Datum: the axis of one AAA cell, at the closed end of a toy's battery box.
- Takes the pack's current, 0.39 A at most, from the first or last cell to a lead of 0.9 mm over its insulation. The lead comes down from above and is soldered 9.1 mm over the axis.
- Two plastic studs, 1.4 mm across, stand 5.1 mm above and below the axis, with heads 2.2 mm wide after staking.
- One copy meets a plus nub through a 7 mm window; the other carries a soldered conical spring, 6.5 mm across its base and 5.6 mm inside.
- The neighbouring contact's edge is 6.85 mm to one side and must not be touched.
- The cell presses with up to 4 N.
- 200,000 a year.

One plate has to serve as plus or minus, so it has a single pip on the cell's axis, 0.5 mm high. It touches the nub in one copy and sits inside the spring's coil in the other.

Phosphor bronze, 0.3 mm thick and nickel plated, takes solder and stays bright against the cell. The pad is 8 x 13.4 mm. Its 4 mm half width leaves 2.85 mm to the neighbouring contact, and its height takes in both 1.5 mm stud holes, which lie outside the window.

A tab 2.2 mm wide rises to 10.2 mm above the axis and ends in a 1 mm eye. The lead's strands go through the eye before soldering, so the joint does not hang on solder alone. The narrow tab also carries less heat down to the plastic studs than a full-width one would. Everything is cut and formed from flat strip.

The model, in build123d:

```python
"""End contact, drawn lying flat: the cell's axis is Z, from the plate's back toward the cell, and Y points up in the box."""

import functools
from build123d import *

CELL_PITCH = 10.7
CONTACT_T = 0.3
END_PAD = (8, 13.4)
CONTACT_R = 3
PIP_D = 2
PIP_H = 0.5
STUD_D = 1.4
END_STUDS = 10.2
SOLDER_TAB_W, SOLDER_TAB_TOP, SOLDER_EYE_D = 2.2, 10.2, 1


def level(z):
    return Plane.XY.offset(z)


def contact(plate, stud_span, pips):
    """A plate with two holes for its studs and a pip for each cell."""
    pip = lambda z: Solid.make_cone(PIP_D / 2 + PIP_H, PIP_D / 2, PIP_H, level(z))
    with BuildPart() as body:
        extrude(plate, CONTACT_T)
        with GridLocations(0, stud_span, 1, 2):
            Hole(STUD_D / 2 + 0.05)
        with GridLocations(CELL_PITCH, 0, pips, 1):
            add(pip(CONTACT_T))
            add(pip(0), mode=Mode.SUBTRACT)
    return body.part


@functools.cache
def make_end_contact():
    with BuildSketch() as plate:
        RectangleRounded(*END_PAD, CONTACT_R - 0.5)
        RectangleRounded(SOLDER_TAB_W, SOLDER_TAB_TOP, 1, align=(Align.CENTER, Align.MIN))
        with Locations((0, SOLDER_TAB_TOP - SOLDER_TAB_W / 2)):
            Circle(SOLDER_EYE_D / 2, mode=Mode.SUBTRACT)
    return contact(plate.sketch, END_STUDS, 1)


result = make_end_contact()
```
